- Right half of the streamlined cover over the tail boom of a fast unmanned helicopter, with the fins that steady it.
- Datum: mast axis, ground and centre plane.
- Boom: 30 mm diameter, axis 194 mm up. A foam ring centres the cover on it about 915 mm aft.
- Meets the left half at the centre plane; the seam is bonded.
- In front it clears a frame 63 mm wide and a receiver whose top is 226 mm up.
- M3 screw 117 mm aft and 207 mm up; the support there ends against the cover's inner face, 52.7 mm out.
- The body ends ahead of 958 mm, where the tail gearbox starts.
- Tail rotor: centre 988 mm aft, 194 mm up, radius 147 mm; its blades come within 44 mm of the centre plane. In a tail-low landing the cover touches first.
- Landing runners end 92 mm aft.
- 100 a year.

The cover is nearly a metre long and carries little load, so it is thermoformed from ABS, 1.2 mm thick, with 2° of draft. A cheap forming tool suits 100 a year.

It narrows from about 60 mm half width in front, where it clears the frame, to 24 mm at its end 940 mm aft. That leaves about 19 mm to the tail blades. The rear stays open for the gearbox.

Half of each fin is formed in the same sheet, so the fins need no joints of their own. Their flat ends, 3 mm deep, lean by 2° as well, which takes 0.1 mm: square to the centre plane they would have no draft and would drag on the tool. The lower fin sweeps back to 1,046 mm and down to 36 mm above ground. Seen from the runners' ends it touches at 2.2° nose-up, and the blade tips only at 3°. A thin shell is a light bumper, though, not a landing leg.

A 3.6 mm hole takes the screw with room for forming scatter.

The part in build123d (millimetres):

```python
"""Starboard fairing."""

import math
from bisect import bisect
from functools import cache
from itertools import accumulate
from build123d import *

FAIRING = [(56, 61, 108, 251, 182, 2.6, 2.6), (110, 57, 108, 247, 182, 2.6, 2.5), (170, 50, 112, 239, 182, 2.4, 2.3), (240, 43, 123, 228, 181, 2.2, 2.1),
           (340, 36, 136, 220, 181, 2.1, 2), (500, 30, 149, 216, 184, 2, 2), (700, 27, 159, 214, 188, 2, 2), (860, 25, 163, 214, 191, 2, 2),
           (950, 24, 164, 214, 191, 2, 2)]
UPPER_FIN = [(200, 850, 936, 6), (215, 878, 938, 5), (222, 892, 947, 4.5), (228, 912, 954, 3.5), (233, 940, 960, 3)]
LOWER_FIN = [(180, 820, 936, 7), (165, 858, 938, 6), (152, 886, 950, 5.5), (135, 908, 966, 5), (90, 962, 1004, 4), (36, 1024, 1046, 3)]
FIN_EDGE, FIN_LEAN = 2.2, 0.5
SKIN, SKIN_DRAFT = 1.2, 2
BOND_LINE = 0.18
FAIRING_END = 940
FAIRING_TRIM = [(190, 70, 0), (160, 140, 40), (120, 168, 60), (66, 198, 10), (66, 280, 0), (1080, 280, 0), (1080, 222, 0), (FAIRING_END, 218, 4.2), (FAIRING_END, 160, 4.2),
                (1080, 155, 0), (1080, 10, 0), (300, 10, 0)]
REAR_SCREW = (117, 207, 52.7, 54.3)
SHELL_HOLE = 3.6


def outline(corners, plane=Plane.XY):
    """A sketch through corners (u, v) or (u, v, radius)."""
    if sum(a[0] * b[1] - b[0] * a[1] for a, b in zip(corners, corners[1:] + corners[:1])) < 0:
        corners = corners[::-1]
    with BuildSketch(plane) as sketch:
        Polygon(*[c[:2] for c in corners], align=None)
        for u, v, *radius in corners:
            if radius and radius[0]:
                fillet(sketch.vertices().sort_by_distance((u, v, 0))[0], radius[0])
    return sketch.sketch


def on(origin, z_dir=(0, 0, 1), x_dir=None):
    """The place whose z axis points that way."""
    return Plane(origin, x_dir=x_dir, z_dir=z_dir).location


def sink(places, corners):
    """Takes a round hole of that half section out of the piece at each place; the place's z axis points out of the face."""
    cutter = Solid.revolve(Face(Wire.make_polygon([(r, 0, z) for r, z in corners])), 360, Axis.Z)
    add([cutter.moved(place) for place in places], mode=Mode.SUBTRACT)


def drilled(places, d, depth, lead=0.0):
    sink(places, [(0, 0), (d / 2 + lead, 0), *([(d / 2, -lead)] if lead else []), (d / 2, -depth), (0, -depth)])


def even(rows, count):
    """Rows at even steps, on curves that pass through the given ones and never overshoot them."""
    steps = [math.hypot(b[0] - a[0], max(abs(v - u) for u, v in zip(a[1:4], b[1:4]))) for a, b in zip(rows, rows[1:])]
    rates = [[(v - u) / h for u, v in zip(a, b)] for a, b, h in zip(rows, rows[1:], steps)]
    slopes = [rates[0], *([2 * p * q / (p + q) if p * q > 0 else 0 for p, q in zip(a, b)] for a, b in zip(rates, rates[1:])), rates[-1]]
    out = []
    for i in range(count):
        s, k = sum(steps) * i / (count - 1), 0
        while k < len(steps) - 1 and s > steps[k]:
            s, k = s - steps[k], k + 1
        t, h = s / steps[k], steps[k]
        out.append([(1 + 2 * t) * (1 - t) ** 2 * a + t * (1 - t) ** 2 * h * p + t * t * (3 - 2 * t) * b + t * t * (t - 1) * h * q
                    for a, b, p, q in zip(rows[k], rows[k + 1], slopes[k], slopes[k + 1])])
    return out


def inset(rows, wall, inward):
    """The rows of the face that lies one wall further in; inward is the way that each of the first sizes goes."""
    out = []
    for k, row in enumerate(rows):
        a, b = rows[max(k - 1, 0)], rows[min(k + 1, len(rows) - 1)]
        rates = [(b[i] - a[i]) / (b[0] - a[0]) for i in range(1, len(inward) + 1)]
        lean = sum(way * rate for way, rate in zip(inward, rates)) / len(rates)
        shift = -wall * lean / math.hypot(1, lean)
        out.append([row[0] + shift, *(v + rate * shift + way * wall * math.hypot(1, rate) for v, rate, way in zip(row[1:], rates, inward)), *row[len(inward) + 1:]])
    return out


def frame(x, half, keel, crown, mid, above, below, count=16):
    """Half an oval from crown to keel, with draft toward the centre plane, and running a little past it."""
    lean, fine = math.tan(math.radians(SKIN_DRAFT)), []
    for k in range(401):
        turn = math.pi * k / 400
        high, n = (crown - mid, above) if k <= 200 else (keel - mid, below)
        y = half * abs(math.sin(turn)) ** (2 / n) * (0 < k < 400)
        fine.append(Vector(x, -y, mid + (high - math.copysign(y * lean, high)) * abs(math.cos(turn)) ** (2 / n) * (k != 200)))
    run = [0, *accumulate((b - a).length for a, b in zip(fine, fine[1:]))]
    step = run[-1] / count
    spots = [(bisect(run, k * step) - 1, k * step) for k in range(1, count)]
    points = [fine[0], *(fine[i] + (fine[i + 1] - fine[i]) * ((s - run[i]) / (run[i + 1] - run[i])) for i, s in spots), fine[-1]]
    curve = Edge.make_spline([Vector(x, step, crown + step * lean), *points, Vector(x, step, keel - step * lean)], parameters=list(range(count + 3)))
    return Wire([curve, Edge.make_line(curve @ 1, curve @ 0)])


def port_half(frames):
    """The loft through the frames, up to the bond line."""
    return Solid.make_loft(frames).split(Plane.XZ.offset(BOND_LINE / 2))


def lofted(rows, wall=0.0, count=30):
    """Half a smooth body through the rows; with a wall, the room inside it, which runs past the open ends."""
    rows = inset(even(rows, count), wall, (-1, 1, -1))
    rows[-1][0] += wall
    rows[0][0] -= wall * (rows[0][1] > 40)
    return port_half([frame(*r) for r in rows])


def fin(rows, wall=0.0):
    """Half a fin with a crowned flank, drafted edges and a drafted end, lofted from its root to its tip."""
    rows, frames = even(rows, 111), []
    lean = math.copysign(math.tan(math.radians(SKIN_DRAFT)), rows[-1][0] - rows[0][0])  # tilts the frames, so that the flat end has draft too
    for k in [k for k, row in enumerate(rows) if abs(row[0] - rows[-1][0]) >= wall][::-10][::-1]:
        (z, front, back, half), before, after = rows[k], rows[max(k - 3, 0)], rows[min(k + 3, len(rows) - 1)]
        lead, trail = (wall * math.hypot(1, (after[i] - before[i]) / (after[0] - before[0])) for i in (1, 2))
        front, back, half, edge = front + lead, back - trail, half - wall, FIN_EDGE - wall
        a, b, c, d = (Vector(x, y, z + y * lean) for x, y in ((front - FIN_LEAN, 2), (front + FIN_LEAN, -edge), (back - FIN_LEAN, -edge), (back + FIN_LEAN, 2)))
        flank = Edge.make_spline([b, Vector((front + back) / 2, -half, z - half * lean), c], parameters=[0, 1, 2])
        frames.append(Wire([Edge.make_line(a, b), flank, Edge.make_line(c, d), Edge.make_line(d, a)]))
    return port_half(frames)


@cache
def fairing_body(wall=0.0):
    return lofted(FAIRING, wall).fuse(fin(UPPER_FIN, wall), fin(LOWER_FIN, wall))


def shell(body, trim, screws):
    with BuildPart() as piece:
        add(body())
        add(body(SKIN), mode=Mode.SUBTRACT)
        extrude(outline(trim, Plane.XZ.offset(-10)), 130, mode=Mode.INTERSECT)
        drilled([on((x, -outer - 5, z), (0, -1, 0)) for x, z, inner, outer in screws], SHELL_HOLE, 14)
    return piece.part


@cache
def make_port_fairing():
    return shell(fairing_body, FAIRING_TRIM, [REAR_SCREW])


port = make_port_fairing()

with BuildPart() as piece:
    add(port)
    mirror(about=Plane.XZ, mode=Mode.REPLACE)

result = piece.part
```
